This is the body of a butterfly-shaped magnetic maze toy for small children. Datum: x = 0 on the spine, y = 0 at the lower edge.

- Twenty loose 7 mm steel beads roll through a maze under a 2 mm clear cover, which is cut to your outline and lies on your face. A magnet on the cover must come within 3.5 mm of each bead.
- Two goal discs, 35.5 x 0.5 mm, lie flush with the beads' floor.
- Seven caps at x/y 0/23, ±93.5/27, ±98.5/127.5 and ±89.5/243 have 4.6 mm bosses that reach 3 mm below your face. Screws (2.2 x 13, head 4.2 x 1.8) enter them by 6 mm from the back.
- Two wands, 8.5 x 80 mm, stow under the cover. Their 2 mm cords end in 4.5 mm knots, anchored in the body.
- Loads: 90 N pull on any cap or cord; 200 N lean.
- Room: 310 x 310 x 15 mm.
- Dry indoor use; 30,000 a year.

The bead sets the depth: 7 mm plus 1 mm of headroom gives 8 mm channels, and a magnet on the cover is then 3 mm from the bead. I rout them 9 mm wide in 12 mm MDF, which needs no mould and leaves a 4 mm floor. The goal pockets go 0.5 mm deeper for their discs.

The wand slots are deepest, at 9 mm for an 8.5 mm wand. They leave 3 mm; a 10 mm sheet would leave 1 mm.

Each cap has a 5 mm seat, 3.5 mm deep, which clears its boss by 0.5 mm. A 2 mm seat in the back sinks the screw head, so the board lies flat. The screw crosses 7 mm and has 6 mm left for the boss.

Each cord runs through a 2.4 mm hole from a pocket in the back, and its knot bears on 4 mm of MDF. At 90 N the MDF carries 10 MPa under a screw head and 8 MPa at a knot, so both need pull tests.

CAD program (FreeCAD, mm):

```python
"""Board."""

from math import cos, radians, sin, tan

import FreeCAD as App
import Part
from FreeCAD import Vector

BOARD_T, BACK_BREAK = 12, 0.8
TAIL, HEAD = (0, 9.5, 9), (0, 254.5, 38)
WINGS = [(12.5, 24.5, 5), (36.5, -1, 51), (75, 0.5, 42), (116, 32, 60), (107, 88, 96), (89, 115.5, 5), (154, 148, 82), (129, 244.5, 45)]
ANTENNA = [(89, 247, 5), (94.5, 262.5, 17), (91, 278.5, 13), (77.5, 278.5, 7), (70, 274.5, 12), (49.5, 270, 65), (21.5, 244, 5)]
CHANNEL_W, CHANNEL_DEPTH = 9, 8  # a bead lies 3 below the magnet's pole, which lifts over three times its weight from there
WAVE = [(37.5, 239.5), (26.5, 226.5, 21), (0, 238.5, 23)]
SPINE_TOP = (0, 235)
BROW_END, BROW_TOP = (55, 202), (0, 218.5)
ANCHOR_END, ANCHOR_BOTTOM = (25.5, 43.5), (0, 35)
FLUKE = [ANCHOR_END, (19.5, 56.5), (16, 71)]
RIB = [(17.5, 96.5), (32.5, 144), (17, 192)]
FORK = [(20.5, 187), (33.5, 196.5)]
LINK = [(29, 168), (48, 173)]
LADDER = [(52.5, 101), (55, 127), (65, 156)]
UPPER_RUNG = [(47, 147), (57.5, 139.5, 16), (73, 139.5)]
LOWER_RUNG = [(43.5, 121.5), (54, 121, 30), (63.5, 118.5)]
HOOK = [(46, 17), (33, 27)]
RIM = [(101.5, 67.5, 62), (69.5, 121, 19), (127, 157.5, 57), (126, 206.5, 51), (112, 231, 27), (77, 234)]
CURL_AT, CURL_R, CURL_ARC = (65, 243), 14.5, 274  # the C in the antenna
CROSS_X, CROSS_RIGHT_Y, CROSS_LEFT_Y = 30, 125.5, 161.5  # the two cross passages are not mirrored
BRANCH_X, BRANCH_L = 15.5, 34
GOAL_AT, GOAL_D, RING_R, GATE_L, GATE_ANGLE = (76.5, 186), 36, 31, 30, 42
DISC_T = 0.5
SLOT_END, SLOT_ANGLE, SLOT_W, SLOT_DEPTH, SLOT_RUN = (47.5, 84), 28, 10, 9, 92
HAIRPIN_R, HAIRPIN_IN, HAIRPIN_OUT = 18, 67.5, 60.5
BAY_TOP, BAY_W, BAY_EDGE, BAY_R = 22, 20, (96, 56), 4.5
TAIL_CAP, WING_CAPS = (0, 23), [(93.5, 27), (98.5, 127.5), (89.5, 243)]
SCREW_HOLE_D, SEAT_D, HEAD_SINK, BOSS_SINK = 2.5, 5, 2, 3.5  # the boss ends 0.5 above its seat's floor, so the cap squeezes the cover
CORD_HOLE_D = 2.4
POCKET_AT, POCKET_D, POCKET_DEPTH = (73, 9.5), 6, 8  # for a knot, in the board's back
CORD_Z, CORD_HEADING, CORD_HOLE_L = 5, -62, 8  # from the pocket out through the lower edge


def mirrored(rows):
    """The same rows on the left half, in reverse order."""
    return [(-x, *rest) for x, *rest in reversed(rows)]


def toward(start, angle, length):
    return start[0] + length * cos(radians(angle)), start[1] + length * sin(radians(angle))


def by_slot(across, down):
    """A place measured from the closed end of the right wand slot."""
    return toward(toward(SLOT_END, SLOT_ANGLE, across), SLOT_ANGLE - 90, down)


OUTLINE = [TAIL, *WINGS, *ANTENNA, HEAD, *mirrored(WINGS + ANTENNA)]
FASTENERS = [TAIL_CAP, *WING_CAPS, *mirrored(WING_CAPS)]
GOALS = [GOAL_AT, *mirrored([GOAL_AT])]
GOAL_DEPTH = CHANNEL_DEPTH + DISC_T
BAY = [by_slot(HAIRPIN_R, HAIRPIN_OUT), BAY_EDGE, by_slot(HAIRPIN_R + BAY_W, BAY_TOP), by_slot(HAIRPIN_R, BAY_TOP)]
POCKETS = [*mirrored([POCKET_AT]), POCKET_AT]
CORD_HOLES = [
    (Vector(x, y, CORD_Z), Vector(*toward((0, 0), heading, 1)))
    for (x, y), heading in zip(POCKETS, (180 - CORD_HEADING, CORD_HEADING))
]


def line(start, end):
    return Part.LineSegment(Vector(*start), Vector(*end)).toShape()


def arc(start, through, end):
    return Part.Arc(Vector(*start), Vector(*through), Vector(*end)).toShape()


def centre_arc(centre, radius, start, sweep):
    return arc(*(toward(centre, start + sweep * part, radius) for part in (0, 0.5, 1)))


def rounded(rows, close=False):
    """The edges of a polyline whose corners have the radii in the rows."""
    points = [Vector(*row[:2]) for row in rows]
    bends = []
    for i in range(len(rows)) if close else range(1, len(rows) - 1):
        corner, radius = points[i], rows[i][2]
        back = (points[i - 1] - corner).normalize()
        ahead = (points[(i + 1) % len(points)] - corner).normalize()
        half = back.getAngle(ahead) / 2
        run = radius / tan(half)
        middle = corner + (back + ahead).normalize() * (radius / sin(half) - radius)
        bends.append((corner + back * run, middle, corner + ahead * run))
    start = bends[-1][2] if close else points[0]
    edges = []
    for bend in bends:
        edges += [line(start, bend[0]), arc(*bend)]
        start = bend[2]
    if not close:
        edges.append(line(start, points[-1]))
    return edges


def along(edge, part):
    """The point and the direction at a fraction of the edge."""
    u = edge.FirstParameter + part * (edge.LastParameter - edge.FirstParameter)
    return edge.valueAt(u), edge.tangentAt(u)


def parallel(edge, distance):
    """The edge moved sideways in the plan."""
    places = [along(edge, part) for part in (0, 0.5, 1)]
    start, middle, end = [point + tangent.cross(Vector(0, 0, 1)) * distance for point, tangent in places]
    return line(start, end) if isinstance(edge.Curve, Part.Line) else arc(start, middle, end)


def prism(edges, height):
    return Part.Face(Part.Wire(edges)).extrude(Vector(0, 0, height))


def channel(centre_line, width=CHANNEL_W, depth=CHANNEL_DEPTH):
    """The body of a round-ended groove along smoothly joined edges."""
    r = width / 2
    right = [parallel(edge, r) for edge in centre_line]
    left = [parallel(edge, -r) for edge in centre_line]
    first, first_tangent = along(centre_line[0], 0)
    last, last_tangent = along(centre_line[-1], 1)
    start_cap = arc(along(left[0], 0)[0], first - first_tangent * r, along(right[0], 0)[0])
    end_cap = arc(along(right[-1], 1)[0], last + last_tangent * r, along(left[-1], 1)[0])
    return prism([start_cap, *right, end_cap, *reversed(left)], depth)


def maze():
    wing_lines = [
        [arc(*FLUKE)], [arc(*RIB)], [line(*FORK)], [line(*LINK)],
        [centre_arc(GOAL_AT, RING_R, 180, 270)], [line(GOAL_AT, toward(GOAL_AT, GATE_ANGLE, GATE_L))],
        [arc(*LADDER)], rounded(UPPER_RUNG), rounded(LOWER_RUNG),
        [line(by_slot(-HAIRPIN_R, HAIRPIN_IN), by_slot(-HAIRPIN_R, 0)),
         centre_arc(SLOT_END, HAIRPIN_R, SLOT_ANGLE + 180, -180),
         line(by_slot(HAIRPIN_R, 0), BAY[0])],
        [arc(by_slot(-HAIRPIN_R, HAIRPIN_IN), *HOOK)],
        rounded([BAY[0], *RIM]), [centre_arc(CURL_AT, CURL_R, -CURL_ARC / 2, CURL_ARC)]]
    body_lines = [
        [line(ANCHOR_BOTTOM, SPINE_TOP)], rounded(WAVE + mirrored(WAVE[:-1])),
        [arc(BROW_END, BROW_TOP, *mirrored([BROW_END]))],
        [arc(ANCHOR_END, ANCHOR_BOTTOM, *mirrored([ANCHOR_END]))]]
    for side, y in ((1, CROSS_RIGHT_Y), (-1, CROSS_LEFT_Y)):
        body_lines += [[line((0, y), (side * CROSS_X, y))], [line((side * BRANCH_X, y), (side * BRANCH_X, y + side * BRANCH_L))]]

    grooves = prism([line(start, end) for start, end in zip(BAY, BAY[1:] + BAY[:1])], CHANNEL_DEPTH)
    for centre_line in wing_lines:
        grooves = grooves.fuse(channel(centre_line)).removeSplitter()
    # the two corners where the bay's top meets the channels beside it
    bay_top = Vector(*by_slot(HAIRPIN_R + BAY_W / 2, BAY_TOP), CHANNEL_DEPTH / 2)
    uprights = [edge for edge in grooves.Edges if edge.BoundBox.ZLength > CHANNEL_DEPTH / 2]
    uprights.sort(key=lambda edge: edge.CenterOfMass.distanceToPoint(bay_top))
    grooves = grooves.makeFillet(BAY_R, uprights[:2])
    grooves = grooves.fuse(grooves.mirror(Vector(0, 0, 0), Vector(1, 0, 0)))
    for centre_line in body_lines:
        grooves = grooves.fuse(channel(centre_line)).removeSplitter()
    return grooves


def wand_slots():
    slot = channel([line(SLOT_END, by_slot(0, SLOT_RUN))], SLOT_W, SLOT_DEPTH)
    return slot.fuse(slot.mirror(Vector(0, 0, 0), Vector(1, 0, 0)))


def pins(places, diameter, z, length):
    """Upright cylinders that start at height z."""
    return [Part.makeCylinder(diameter / 2, length, Vector(x, y, z)) for x, y in places]


board = prism(rounded(OUTLINE, close=True), BOARD_T)
board = board.makeChamfer(BACK_BREAK, [edge for edge in board.Edges if edge.BoundBox.ZMax < BACK_BREAK])
for grooves, depth in ((maze(), CHANNEL_DEPTH), (wand_slots(), SLOT_DEPTH)):
    board = board.cut(grooves.translated(Vector(0, 0, BOARD_T - depth)))

holes = [
    *pins(GOALS, GOAL_D, BOARD_T - GOAL_DEPTH, GOAL_DEPTH),  # deeper by the disc, so that the beads roll in
    *pins(FASTENERS, SCREW_HOLE_D, 0, BOARD_T),
    *pins(FASTENERS, SEAT_D, BOARD_T - BOSS_SINK, BOSS_SINK),
    *pins(FASTENERS, SEAT_D, 0, HEAD_SINK),  # the heads lie below the back, so that the board lies flat
    *pins(POCKETS, POCKET_D, 0, POCKET_DEPTH),
]
for origin, direction in CORD_HOLES:
    holes.append(Part.makeCylinder(CORD_HOLE_D / 2, CORD_HOLE_L, origin, direction))
for hole in holes:
    board = board.cut(hole)

result = board.removeSplitter()
Part.show(result)
```
